Behind a painting robot's elbow a motor sticks out of its housing. Close the opening against overspray, and let a fitter take the cover off to reach the plugs.

Datum: centre of the housing's rear face; x right, y up, z backward.
- The face is 128 wide and 168 high, its upper corners rounded by 34 mm. Its opening leaves a 9 mm rim at the sides.
- M4 threads: x = ±59, at y = -61, -9 and 43.
- The motor fills x = -44 to 16 and y = -59 to 1, and ends at z = 40. A socket on its upper side reaches y = 12, and its lead needs room to bend.
- Hoses cross behind; stay within z = 70.
- Wiped daily, no load but a knock.
- 200 a year.

The cover is a shallow box on a flange. The box is 59 mm deep, with 55 inside, which leaves 15 mm behind the motor and 11 mm to the hoses' limit.

The side screws set the box's width. Their 8 mm seats reach in to x = 55, so the box stands 11 mm inside the flange's edge, at x = 53. With 4 mm walls its room is 98 mm wide and clears the motor's side by about 4 mm.

It is sand cast in A356: the pattern is cheap at 200 a year, and 4 mm of aluminium takes a knock. The sides have 1.2° of draft. The outer rear edge is rounded by 12 mm, so a cloth wipes it clean.

Only the joint face and the six screw seats are milled. The flange is 7 mm thick, with the heads sunk 1 mm into it.

The part in CadQuery (millimetres):

```python
"""Rear cover."""

import cadquery as cq

STOCK = 3  # on cast faces that are machined
DRAFT = 1.2  # degrees, from the parting
CLEAR = 4.5
SPOT = 8  # counterbores and spot faces

ELBOW_W, ELBOW_Z, ELBOW_CORNER = 128, (22, 190), 34
REAR_FLANGE, REAR_DEPTH, REAR_INSET, REAR_WALL = 7, 59, 11, 4
REAR_SCREWS = [(x, z - sum(ELBOW_Z) / 2) for x in (-59, 59) for z in (45, 97, 149)]


def drafted(sketch, start, up, edge=0):
    """A cast block that narrows from its parting plane; edge rounds its end."""
    block = cq.Workplane("XY", origin=(0, 0, start)).placeSketch(sketch).extrude(up, taper=DRAFT)
    return block.faces(">Z").edges().fillet(edge) if edge else block


def rear_outline(inset, low, top):
    """low and top round the lower and the upper corners."""
    width, height = ELBOW_W - 2 * inset, ELBOW_Z[1] - ELBOW_Z[0] - 1 - 2 * inset
    return (
        cq.Sketch()
        .rect(width, height)
        .vertices("<Y")
        .fillet(low)
        .reset()
        .vertices(">Y")
        .fillet(top)
        .reset()
    )


flange = drafted(rear_outline(0, 5, ELBOW_CORNER), -STOCK, REAR_FLANGE + STOCK)
hood = drafted(rear_outline(REAR_INSET, 14, 27), 0, REAR_DEPTH, edge=12)

# the foot of the hood, on the flange
foot = cq.selectors.BoxSelector(
    (-55, -75, REAR_FLANGE - 1), (55, 75, REAR_FLANGE + 1), boundingbox=True
)
rear_skin = flange.union(hood).edges(foot).fillet(2)

rear_room = drafted(
    rear_outline(REAR_INSET + REAR_WALL, 10, 23), -STOCK, REAR_DEPTH - REAR_WALL + STOCK, edge=8
)

# the stock comes off the joint face
machined = cq.Workplane("XY", origin=(0, 0, -10)).box(200, 200, 10, centered=(True, True, False))

cover = (
    rear_skin.cut(rear_room)
    .cut(machined)
    .copyWorkplane(cq.Workplane("XY", origin=(0, 0, REAR_FLANGE)))
    .pushPoints(REAR_SCREWS)
    .cboreHole(CLEAR, SPOT, 1)
)

result = cover
```
